Each finger of a robot gripper moves on two pairs of parallel links, and this piece joins their tips to a gripping paddle. Datum: the inner pivot, y forward, x away from the gripped object. The second pivot is at x 16, y −10 mm. Both are pins of 3.92 mm in flanged plastic bushes, 6 mm outside, 4 mm long, with 0.9 mm flanges. The links' inner faces stand 16 mm either side of the middle; they lean from 19° inward to 28° outward. The paddle hangs on a bought hinge with a shank 5 mm thick and 8 mm long, entering from the front at x 2, y 15 mm; it has a 2 mm cross hole 4 mm behind its shoulder. The paddle pushes outward with 45 N, 68 mm ahead of the inner pivot, and may carry 4 kg. It works near food. Four a year.

The grip makes 45 × 0.068 = 3.1 N m, which the two pivots take as a pair of up to 260 N each, when the links lean fully inward. So both bores must be parallel, and they are reamed in the set-up that mills the outline.

The block is 30 mm wide. With a 0.9 mm flange at each end it leaves 0.1 mm a side between the links, so the finger swings freely without wobbling. Each 6 mm bore has a 6 mm radius round it, a wall of 3 mm.

From the pivots the outline runs tangentially to a blunt nose at y 15 mm. There a 5 mm seat takes the hinge's shank, with 1 mm of room under its end. A cross hole of 1.98 mm holds a pressed 2 mm pin through the shank, so the hinge can neither turn nor pull out.

Aluminium 6061-T6 is light at the end of an arm, needs no coating near food, and mills quickly for four pieces a year.

CAD program (build123d, mm):

```python
"""Finger block. The far side of the parallelogram; its origin is the inner link's tip."""

import math
from build123d import *

PRESS = 0.02
OUTER_PIVOT, INNER_PIVOT = (49, 54), (33, 64)
BUSH_D = 6
BLOCK_BOSS, BLOCK_NOSE, BLOCK_HALF = 6, 15, 15
HINGE_OFFSET = 2
HINGE_SHANK, CROSS_PIN, CROSS_PIN_AT = (5, 8), (2, 16), 4
X, Y, Z = Vector(1, 0, 0), Vector(0, 1, 0), Vector(0, 0, 1)
HANG = (Align.CENTER, Align.CENTER, Align.MAX)


def sin(angle):
    return math.sin(math.radians(angle))


def cos(angle):
    return math.cos(math.radians(angle))


def spot(at, z=Z, y=None):
    """A place at a point, with its z axis, and its y axis if that matters."""
    return (Plane(at, z_dir=z) if y is None else Plane(at, x_dir=Vector(y).cross(Vector(z)), z_dir=z)).location


def drilled(spots, d, depth):
    """Holes that go into a face, against each place's z."""
    with Locations(*spots):
        Cylinder(d / 2, depth, align=HANG, mode=Mode.SUBTRACT)


def through(spots, d, length):
    """Holes that reach both ways from each place."""
    with Locations(*spots):
        Cylinder(d / 2, length, mode=Mode.SUBTRACT)


def reamed(spots, d, depth):
    """Blind seats for pins, with room under their ends."""
    drilled(spots, d, depth + 1)


def belted(*circles):
    """The face inside a belt that runs anticlockwise round circles (x, y, radius)."""
    spans = []
    for (x0, y0, r0), (x1, y1, r1) in zip(circles, circles[1:] + circles[:1]):
        out = math.degrees(math.atan2(y1 - y0, x1 - x0) - math.acos((r0 - r1) / math.hypot(x1 - x0, y1 - y0)))
        spans.append(((x0 + r0 * cos(out), y0 + r0 * sin(out)), (x1 + r1 * cos(out), y1 + r1 * sin(out))))
    with BuildSketch(mode=Mode.PRIVATE) as outline:
        with BuildLine():
            for (start, end), (onward, _) in zip(spans, spans[1:] + spans[:1]):
                Line(start, end)
                TangentArc(end, onward, tangent=Vector(end) - Vector(start))
        make_face()
    return outline.sketch


PIVOT_STEP = (OUTER_PIVOT[0] - INNER_PIVOT[0], OUTER_PIVOT[1] - INNER_PIVOT[1])

with BuildPart() as finger:
    extrude(belted((0, 0, BLOCK_BOSS), (*PIVOT_STEP, BLOCK_BOSS), (8, BLOCK_NOSE - 3, 3), (3 - BLOCK_BOSS, BLOCK_NOSE - 3, 3)), BLOCK_HALF, both=True)
    through([Pos(), Pos(*PIVOT_STEP, 0)], BUSH_D, 3 * BLOCK_HALF)
    reamed([spot((HINGE_OFFSET, BLOCK_NOSE, 0), Y)], *HINGE_SHANK)
    through([spot((HINGE_OFFSET, BLOCK_NOSE - CROSS_PIN_AT, 0), X)], CROSS_PIN[0] - PRESS, 2 * CROSS_PIN[1])

result = finger.part
```
